Datum: pivot axis and the face on which the blade slides; x right, y toward the tips.

- Job: the fixed jaw of one-hand pruning shears. It cradles a live stem up to 20 mm while a blade slides past behind it.
- Blade, closed: edge of radius 48 about (26.7, 44), ending near (-18, 61).
- Pivot: an M8 × 1 bolt screws in from behind and is jammed by a 13 mm nut in front. A locking piece is held by an M4 screw at (-9.6, 6.5).
- Thumb lock: on a ray at -59°, a tongue 6.2 wide and 14.5 long slides 4 mm, its front end 7.5 from the pivot when locked. It reaches 2.5 into the hook. A 3.7 shank, 18.8 from the pivot when locked, joins it to an 11.5 button on a 10 mm spring washer in front.
- Handle: two M5 screws at (17.6, -29.3) and (19, -44.2).
- Load: 300 N on the handle, 110 from the pivot.
- Sap, rain, grit. 40,000 a year.

The jaw must resist wear while the rest must take threads and bend without cracking. I choose 42CrMo4, 5 mm thick, with only the jaw hardened. It is blanked from strip, milled, drilled and tapped soft, then hardened, ground and nickel plated.

The counter-edge has a radius of 51, so the closed blade overlaps it by about 2 mm, and by about 1.4 mm near the tip. Above a 1.3 mm land the jaw slopes back at 30°. From y = 46 it thins to about 3.3 mm at the tip, to reach between twigs. A groove behind collects sap and leaves a 1.5 mm land.

The tongue runs in a channel 6.4 wide, whose ends stop it. The button has a track 1 mm deep in front, with a 4 mm slot between. These cuts weaken the tang, so its inner bend has a 20 mm radius; 300 N × 86 mm on a net section modulus of about 160 mm³ gives about 160 MPa there, or about 195 with the bend's curvature, against a yield of about 420. A pocket 1.2 deep round the pivot holds grease and clears the bolt's thread run-out.

The part in FreeCAD (millimetres):

```python
"""Hook."""

import math
import FreeCAD as App
import Part
from FreeCAD import Vector


def polar(radius, angle, aside=0, about=(0, 0)):
    """The point at radius along a ray, and aside to the left of it."""
    c, s = math.cos(math.radians(angle)), math.sin(math.radians(angle))
    return about[0] + radius * c - aside * s, about[1] + radius * s + aside * c


LOCK_ANGLE = -59
LOCK_TRAVEL = 4
SLOT_W, SLOT_FROM, SLOT_TO = 4, 18.3, 28.5
TRACK_W, TRACK_DEPTH, TRACK_FROM, TRACK_TO = 12, 1, 17.5, 34
TONGUE_R = 1.6
TONGUE_TAIL_R = 3
TONGUE_FRONT = 7.5
TONGUE_TAIL = 22
CHANNEL_W, CHANNEL_DEPTH, CHANNEL_TO = 6.4, 2.5, TONGUE_TAIL + LOCK_TRAVEL  # behind the hook: it guides and stops the tongue
CHANNEL = [(*polar(r, LOCK_ANGLE, side * CHANNEL_W / 2), corner) for r, side, corner in (
    (TONGUE_FRONT, 1, TONGUE_R), (CHANNEL_TO, 1, TONGUE_TAIL_R), (CHANNEL_TO, -1, TONGUE_TAIL_R), (TONGUE_FRONT, -1, TONGUE_R))]
PIVOT_THREAD = 8
PIVOT_NUT_TURN = 3.5
GREASE_D, GREASE_DEPTH = 13, 1.2  # a pocket behind the hook, where the bolt's thread runs out
PLATE_THREAD = 4
PLATE_SCREW_R = 11.6
PLATE_SCREW_ANGLE = PIVOT_NUT_TURN + 4.75 * 30
PLATE_SCREW_AT = polar(PLATE_SCREW_R, PLATE_SCREW_ANGLE)
SCREW_HOLE = 5.2
HOOK_SCREWS = [polar(34.2, LOCK_ANGLE), (19, -44.2)]
HOOK_T = 5
HOOK_CHAMFER = 0.4
JAW_TIP, JAW_BOW, THROAT, HOOK_WAIST = (-15.9, 63.6), (-23.2, 41.8, 51), (-7.6, 9.2), (-2.8, -14.4)
HOOK_TANG = [(9, -27.5, 20), (14.2, -50, 6), (24.8, -50, 5.4)]
HOOK_SIDE = HOOK_TANG[-1][0]
JAW = [(2.2, 14.2, 2.5), (*THROAT, 9.2), JAW_BOW, (*JAW_TIP, 0.6)]  # the counter-edge
HOOK = [(-19.2, 63.6, 2.5), (-26.5, 50.5, 42), (-26, 18.5, 52), (-13.6, -0.8, 6), (-11.7, -12.2, 11), (*HOOK_WAIST, 2.5), *HOOK_TANG,
        (HOOK_SIDE, -30, 15), (10.6, 13.3, 11), *JAW]
SLOPE_ANGLE, SLOPE_LAND = 30, 1.3  # the slope along the jaw, off square, and the land under it
SLOPE = [(*JAW_TIP, 0), JAW_BOW, (*THROAT, 6), (-2, 20, 0), (-2, 66, 0)]
TAPER_FROM, TAPER_ANGLE = 46, 5.5  # the jaw thins toward its tip
SAP_CENTRE, SAP_R, SAP_FROM, SAP_TO = (31.8, 45.2), 54, 176, 211  # the sap groove leaves a land of 1.5 behind the counter-edge
SAP_W, SAP_DEPTH, SAP_CORNER = 3, 0.6, 0.5


def line(start, end):
    return Part.LineSegment(start, end).toShape()


def arc(start, middle, end):
    return Part.Arc(start, middle, end).toShape()


def prism(wire, height):
    return Part.Face(wire).extrude(Vector(0, 0, height))


def top_edges(solid):
    return max(solid.Faces, key=lambda face: face.CenterOfMass.z).Edges


def outline(corners, z=0, spread=0):
    """A closed profile at height z from corners (x, y, radius), its convex corners moved out by spread."""
    bends = []
    for i, (x, y, radius) in enumerate(corners):
        at = Vector(x, y, z)
        back = (Vector(*corners[i - 1][:2], z) - at).normalize()
        ahead = (Vector(*corners[(i + 1) % len(corners)][:2], z) - at).normalize()
        half = back.getAngle(ahead) / 2
        inward = (back + ahead).normalize()
        at = at - inward * (spread / math.sin(half))
        if radius:
            radius += spread
        start = at + back * (radius / math.tan(half))
        middle = at + inward * (radius / math.sin(half) - radius)
        end = at + ahead * (radius / math.tan(half))
        bends.append((start, middle, end, radius))
    edges = []
    for i, (start, middle, end, radius) in enumerate(bends):
        edges.append(line(bends[i - 1][2], start))
        if radius:
            edges.append(arc(start, middle, end))
    return Part.Wire(edges)


def flared(corners, bottom, top):
    """A pocket with sloped walls, which has that outline as its floor."""
    spread = (top - bottom) * math.tan(math.radians(SLOPE_ANGLE))
    return Part.makeLoft([outline(corners, bottom), outline(corners, top, spread)], True, True)


def lock_slot(start, end, width, z, height):
    def point(radius, aside=0):
        return Vector(*polar(radius, LOCK_ANGLE, aside), z)

    side = width / 2
    return prism(Part.Wire([
        arc(point(start, side), point(start - side), point(start, -side)),
        line(point(start, -side), point(end, -side)),
        arc(point(end, -side), point(end + side), point(end, side)),
        line(point(end, side), point(start, side)),
    ]), height)


def sap_point(radius, angle, aside=0):
    return Vector(*polar(radius, angle, aside, SAP_CENTRE), 0)


SAP_MIDDLE = (SAP_FROM + SAP_TO) / 2
SAP_INNER, SAP_OUTER = SAP_R - SAP_W / 2, SAP_R + SAP_W / 2
sap_groove = prism(Part.Wire([
    arc(sap_point(SAP_OUTER, SAP_FROM), sap_point(SAP_OUTER, SAP_MIDDLE), sap_point(SAP_OUTER, SAP_TO)),
    arc(sap_point(SAP_OUTER, SAP_TO), sap_point(SAP_R, SAP_TO, SAP_W / 2), sap_point(SAP_INNER, SAP_TO)),
    arc(sap_point(SAP_INNER, SAP_TO), sap_point(SAP_INNER, SAP_MIDDLE), sap_point(SAP_INNER, SAP_FROM)),
    arc(sap_point(SAP_INNER, SAP_FROM), sap_point(SAP_R, SAP_FROM, -SAP_W / 2), sap_point(SAP_OUTER, SAP_FROM)),
]), SAP_DEPTH)
sap_groove = sap_groove.makeFillet(SAP_CORNER, top_edges(sap_groove))

holes = [
    Part.makeCylinder(PIVOT_THREAD / 2, HOOK_T),
    lock_slot(SLOT_FROM, SLOT_TO, SLOT_W, 0, HOOK_T),
    *[Part.makeCylinder(SCREW_HOLE / 2, HOOK_T, Vector(*at, 0)) for at in HOOK_SCREWS],
    Part.makeCylinder(PLATE_THREAD / 2, HOOK_T, Vector(*PLATE_SCREW_AT, 0)),
]
track = lock_slot(TRACK_FROM, TRACK_TO, TRACK_W, HOOK_T - TRACK_DEPTH, TRACK_DEPTH)
taper = Part.makeBox(100, 100, 10, Vector(-50, -50, 0))
taper.Placement = App.Placement(Vector(0, TAPER_FROM, HOOK_T), App.Rotation(Vector(1, 0, 0), -TAPER_ANGLE))

hook = prism(outline(HOOK), HOOK_T)
hook = hook.makeChamfer(HOOK_CHAMFER, top_edges(hook))
for tool in (
    *holes,
    track,
    prism(outline(CHANNEL), CHANNEL_DEPTH),
    Part.makeCylinder(GREASE_D / 2, GREASE_DEPTH),
    sap_groove,
    flared(SLOPE, SLOPE_LAND, HOOK_T + 1),
    taper,
):
    hook = hook.cut(tool)

result = hook.removeSplitter()
Part.show(result)
```
